- Two per bushing, 2,000,000 a year. Each keeps dust out and grease in round an 8 mm ground shaft that slides both ways.
- Datum: the sleeve's inner shoulder, heights measured outward. A groove 13.1 mm across runs from 0 to 1.0 mm; a mouth 12.7 mm across runs from there to the sleeve's end at 1.6 mm.
- A steel ring, 12.6 × 9 × 0.3 mm, lies on the shoulder. The seal is bonded to its outer face, and the two go in together through the mouth.
- Nothing may stand beyond the sleeve's end.
- Once in, it must stay without adhesive and hold the ring against 10 N from inside.
- Drag on the shaft: about 0.5 N each.
- Mineral grease, −10 to +80 °C.

Grease and the temperature range suit NBR, compression moulded straight onto the steel ring, which also keeps it from shrinking.

The rim does the holding. It is 13.4 mm across, so it folds back through the 12.7 mm mouth, springs out behind it and presses on the groove's floor by 0.15 mm a side. That squeeze seals the outside too. The pressing band ends at 0.8 mm, 0.2 mm below the mouth's inner face, so it can spring free as the ring lands.

The lip points outward to push dust away. Its 7.8 mm bore, only 0.25 mm long, grips the shaft by 0.2 mm on diameter. Behind that the bore opens to 8.3 mm, clear of the shaft, to keep drag low. The tip is 0.3 mm thick and stops at 1.5 mm, 0.1 mm inside the sleeve's end. Drag and holding force are still to be tested.

The part in FreeCAD (millimetres):

```python
"""Seal."""

import FreeCAD as App
import Part
from FreeCAD import Vector

MOUTH_D = 12.7
MOUTH_DEPTH = 0.6
SEAT_D, SEAT_DEPTH = 13.1, 1.6  # groove for the seal's rim; its inner wall is the end ring's shoulder
LIP_BORE, LIP_TIP_D, LIP_ROOT_D, LIP_H = 7.8, 8.4, 9, 0.5
LIP_BAND, HEEL_BORE = 0.25, 8.3  # width that wipes the shaft, and the relief behind it
RIM_SQUEEZE, RIM_BAND = 0.15, 0.2  # the rim's squeeze a side, and the width that presses on its groove
RIM_Z = 0.8  # top of that band: low enough to spring out behind the mouth as the ring lands
RING_D = 12.6
RING_T = 0.3
SEAL_T = SEAT_DEPTH - MOUTH_DEPTH

rim, tip = SEAT_D / 2 + RIM_SQUEEZE, SEAL_T + LIP_H
points = [(HEEL_BORE / 2, RING_T), (RING_D / 2, RING_T),  # bonded to the end ring
          (rim, RIM_Z - RIM_BAND), (rim, RIM_Z), (MOUTH_D / 2, SEAL_T),  # rim, free to fold back going in
          (LIP_ROOT_D / 2, SEAL_T), (LIP_TIP_D / 2, tip), (LIP_BORE / 2, tip),  # lip
          (LIP_BORE / 2, tip - LIP_BAND), (HEEL_BORE / 2, SEAL_T)]
profile = Part.Face(Part.makePolygon([Vector(x, 0, z) for x, z in points + points[:1]]))
seal = profile.revolve(Vector(0, 0, 0), Vector(0, 0, 1), 360)

result = seal
Part.show(result)
```
